This slider puts one of three openings into a microscope's light beam: a clear one in the middle and a phase annulus on either side. It runs in a slot 30.1 x 8.1 mm, straight through a round mount about 76 mm across. The beam there is 28 mm wide.

A sprung 2.5 mm ball presses with 2 to 5 N from the slot's rear wall, on the beam's centre line at mid-height, and should mark each place. The annuli sit in round cells, 23 mm at the foot, tapering to 20.6 over 6 mm, with 16 mm clear. Each cell must shift 1 mm any way. For that the mount has two 4 mm key holes, 45° either side of straight forward, aimed at the beam's axis 4.5 mm above the slot's floor. Return springs are 3.1 mm across and 7 long when fitted.

A handle with a 5 mm shank and a 7 mm long M4 stud goes on the front edge at the left, and must strike the mount at the last place. It stands 24 mm out of the bar and ends in a knob 10 mm across and 10 mm long. We make 400 a year.

The bar is 30 x 8 mm, 0.1 mm under the slot each way, and milled from 6061. Hard anodising takes the rubbing. At 178 mm long it still stands 25 mm out of the mount at either end place (89 − 26 − 38).

The places are 26 mm apart. Each cell's pocket is 25 mm wide, giving the 1 mm shift, and the clear hole is 22 mm, so 2.5 mm of metal stays between them. With an annulus in use, the clear hole's edge is 15 mm off axis, outside the beam's 14.

A 1.5 mm floor with an 18 mm hole carries each cell. Two M4 screw holes per pocket line up with the key holes, and each drill runs on across the pocket to make a 3.3 mm seat for the spring opposite. That saves a second set-up.

Three 90° dimples in the rear edge take the ball. The handle's thread leans 45° to the left and crosses the front edge 64.4 mm left of centre: 34.9 to the mount's edge, 26 of travel and 3.5 of shank, which at that slant is 7.1 mm wide along the edge.

The lean keeps the left key hole free. With the left annulus in use, a handle set straight out would be 37.4 mm left of the beam (34.9 + 2.5), and its knob, 29 to 39 mm forward, would lie square across that hole's line. Leaning, the handle runs parallel to the line and 16.5 mm from it ((38.4 − 15)/√2), which leaves 11.5 mm beside the knob. Every centring screw can thus be reached with the handle on, and it goes in with thread locker.

The shank needs a square seat, so a 5.5 mm spot face is sunk 3 mm along the thread's line, in the same set-up as the screw holes parallel to it. I ask the handle's designer for a shank 3 mm longer, 17 mm instead of 14, so that the handle still stands 24 mm out of the bar, measured along its slant. Straight forward, the middle of its end is then 17 mm from the bar (24/√2), not 24.

CAD program (OpenSCAD, mm):

```openscad
// Slider.

$fn = 96;

SLIDER_T = 8;
SLIDER_W = 30;
SLIDER_L = 178;
SLIDER_STEP = 26;
GRIP_X = -64.4;  // where the handle's axis crosses the front edge
GRIP_TAPPED = 8;
GRIP_SEAT_D = 5.5;  // spot face for the 5 mm shank
GRIP_SINK = 3;  // along the axis, so that the whole seat lies in the bar
KEY_ANGLES = [225, 315];
WINDOW_D = 22;
ANNULUS_D = 18;
CELL_D = 23;
CELL_PLAY = 1;
CELL_FLOOR = 1.5;
CENTRING_Z = 4.5;
CENTRING_R = 11.3;
SPRING_L = 7;
DIMPLE = 1;
PITCH = 0.7;  // M4
CORNER_R = 1.5;
eps = 0.01;

// A hole down from z = 0, with the drill's point.
module drilled(d, depth) {
    rotate_extrude()
        polygon([[0, -depth - 0.3 * d], [d / 2, -depth], [d / 2, eps], [0, eps]]);
}

// A drilled hole, tapped to a depth.
module tapped(d, depth) {
    drilled(d - PITCH, depth + 3 * PITCH);
    translate([0, 0, -depth])
        cylinder(d = d, h = depth + eps);
}

module slider() {
    difference() {
        linear_extrude(SLIDER_T)
            offset(r = CORNER_R)
                square([SLIDER_L - 2 * CORNER_R, SLIDER_W - 2 * CORNER_R], center = true);

        translate([0, 0, -eps])
            cylinder(d = WINDOW_D, h = SLIDER_T + 2 * eps);

        for (x = [-SLIDER_STEP, SLIDER_STEP])
            translate([x, 0, 0]) {
                translate([0, 0, -eps])
                    cylinder(d = ANNULUS_D, h = SLIDER_T + 2 * eps);
                translate([0, 0, CELL_FLOOR])
                    cylinder(r = CELL_D / 2 + CELL_PLAY, h = SLIDER_T - CELL_FLOOR + eps);
            }

        // each screw's hole runs on across the pocket and seats a spring
        for (x = [-SLIDER_STEP, SLIDER_STEP], a = KEY_ANGLES)
            translate([x, 0, CENTRING_Z])
                rotate([0, 90, a]) {
                    cylinder(r = 2, h = 24);
                    drilled(4 - PITCH, CENTRING_R + SPRING_L);
                }

        for (k = [-1, 0, 1])
            translate([k * SLIDER_STEP, SLIDER_W / 2, SLIDER_T / 2])
                rotate([90, 0, 0])
                    translate([0, 0, -eps])
                        cylinder(r1 = DIMPLE + eps, r2 = 0, h = DIMPLE + eps);

        // the handle leans parallel to the left key hole, to keep its knob off that line
        translate([GRIP_X, -SLIDER_W / 2, SLIDER_T / 2])
            rotate([0, 90, KEY_ANGLES[0]])
                translate([0, 0, -GRIP_SINK]) {
                    cylinder(d = GRIP_SEAT_D, h = 2 * GRIP_SINK);
                    tapped(4, GRIP_TAPPED);
                }
    }
}

slider();
```
